This part is the sensing face of an inductive proximity sensor and closes the front of its brass barrel. Measured from the barrel's front edge, there is a seat of 26.65 mm diameter, 1 mm deep, then a 25 mm bore with a short lead-in from 25.5 mm.

Inside, it locates a ferrite core 22.5 mm across and 8.9 mm high, whose front must sit as near the outside as possible because the gap costs range. The barrel is later filled with epoxy from behind, face down, and none may leak out of the front. The face must end level with the barrel, and the part may reach 13 mm into it. It sees coolant, a metre of water and -25 to +70 °C. 100,000 a year.

The face must let the field through, resist coolant and stay stiff when thin. Glass-filled PBT does this, injection moulded with the gate in the middle of the face, in a dimple 0.15 mm deep.

The floor is 1 mm thick and fills the seat's depth, so it ends level with the barrel. Its 26.7 mm rim is 0.05 mm tight and stops the resin at the mouth. Behind it the cup steps down to 24.7 mm, leaving a 10 mm long gap for epoxy to bond and seal.

Six tapered ribs reach 25.2 mm at the floor and grip the bore near the front, with room for resin between them. The core's seat starts at 22.7 mm and widens with 0.6° of draft to a lead-in at the open end. The side wall runs from 1.0 mm down to about 0.8 mm before that lead-in.

CAD program (FreeCAD, mm):

```python
"""Face cup. The sensing face. Its rim closes the barrel's mouth; tapered ribs grip the bore, and resin runs forward between them up to the rim."""

import FreeCAD as App
import Part
from FreeCAD import Vector
from math import radians, tan

DRAFT = 0.6  # degrees on moulded walls
BARB_TIGHT = 0.2
EDGE = 0.2
BORE_D = 25
LEAD_IN_L = 0.7
FACE_D, GATE_DIMPLE_D, GATE_DIMPLE, GATE_D = 26.7, 1.8, 0.15, 0.9
CUP_D, CUP_L, CUP_FLOOR, CUP_BORE = 24.7, 11, 1, 22.7
RIBS, RIB_R, RIB_TIP_R = 6, 0.6, 0.3
CORE_H = 8.9
CUP_TAPER = 2 * (CUP_L - CUP_FLOOR) * tan(radians(DRAFT))


def half(points):
    """The corners of a half section, from (diameter, z)."""
    return [Vector(d / 2, 0, z) for d, z in points]


def turned(points):
    """The solid of revolution about Z, from (diameter, z)."""
    corners = half(points)
    face = Part.Face(Part.makePolygon(corners + corners[:1]))
    return face.revolve(Vector(0, 0, 0), Vector(0, 0, 1), 360)


cup = turned([
    (0, 0),
    (GATE_D, 0), (GATE_D, GATE_DIMPLE), (GATE_DIMPLE_D - 2 * GATE_DIMPLE, GATE_DIMPLE), (GATE_DIMPLE_D, 0),  # dimple round the gate
    (FACE_D, 0), (FACE_D, CUP_FLOOR - EDGE), (FACE_D - EDGE, CUP_FLOOR),
    (CUP_D, CUP_FLOOR), (CUP_D - CUP_TAPER, CUP_L), (0, CUP_L),
])

# each rib starts on the -X side, so that its seam lies buried in the wall
rib = Part.makeCone(RIB_R, RIB_TIP_R, CORE_H, Vector(RIB_R - (BORE_D + BARB_TIGHT) / 2, 0, CUP_FLOOR))
ribs = [rib.rotated(Vector(0, 0, 0), Vector(0, 0, 1), 180 + (i + 0.5) * 360 / RIBS) for i in range(RIBS)]
cup = cup.multiFuse(ribs).removeSplitter()

# the core's seat, with a lead-in
core = turned([
    (0, CUP_FLOOR), (CUP_BORE, CUP_FLOOR), (CUP_BORE + CUP_TAPER, CUP_L - LEAD_IN_L),
    (CUP_BORE + CUP_TAPER + EDGE, CUP_L), (0, CUP_L),
])

result = cup.cut(core).removeSplitter()
Part.show(result)
```
